Work lamps on a vehicle's front lid have to tilt up and down and then stay put. Design the piece between lid and lamp.

- The lid has a 9 hole for M8. From it there are 28 to the lid's front edge, 46 to the outer side and 52 to the inner.
- The lamp ends in an eye, 28 across and 16 wide, threaded M8 along a level axis across the vehicle. It tilts about that axis.
- The lamp weighs 0.65 kg. When it shines level, its middle is 50 above the eye and 56 ahead of it. Allow for jolts of 3 g.
- It stands in rain and mud, and users retighten the tilt often.
- Two per vehicle: 50 a year.

An angle with one bend does it: a foot for the lid's bolt and an upright leg that the lamp's eye is clamped against. Tilting scrapes the clamped face every time, and paint there would soon be gone. So it is bare stainless 304, laser-cut and bent.

The eye's axis is 32 above the lid. The eye then clears the foot bolt's head by about 10, so the lamp can tilt freely over it.

Strip size: 34 wide and 3 thick. The lamp's middle is √(50² + 56²) = 75 from the eye's axis, and stands highest when the lamp is tilted back until it is straight above the eye. A sideways jolt of 0.65 × 9.81 × 3 = 19 N then acts 32 + 75 = 107 above the lid, 2.0 N m on 51 mm³, which is 40 MPa against a yield of about 205. At 34 wide the foot also stays within the 28 to the lid's edge. Both holes are 9 for M8, and the leg's end is rounded with a radius of 14.

The model, in CadQuery:

```python
"""Lamp bracket."""

import cadquery as cq

LAMP_PIVOT_H, LAMP_LEG = 32, 24


def make_lamp_bracket():
    return (
        cq.Workplane("XZ")
        .moveTo(-15, 0)
        .lineTo(LAMP_LEG - 4, 0)
        .tangentArcPoint((LAMP_LEG + 3, 7), relative=False)
        .lineTo(LAMP_LEG + 3, 49)
        .lineTo(LAMP_LEG, 49)
        .lineTo(LAMP_LEG, 7)
        .tangentArcPoint((LAMP_LEG - 4, 3), relative=False)
        .lineTo(-15, 3)
        .close()
        .extrude(17, both=True)
        .edges("|Z and <X")
        .fillet(6)
        .edges("|X and >Z")
        .fillet(14)
        .faces("<Z")
        .workplane(origin=(0, 0, 0))
        .hole(9)
        .faces(">X")
        .workplane(origin=(LAMP_LEG + 3, 0, LAMP_PIVOT_H))
        .hole(9)
    )


result = make_lamp_bracket()
```
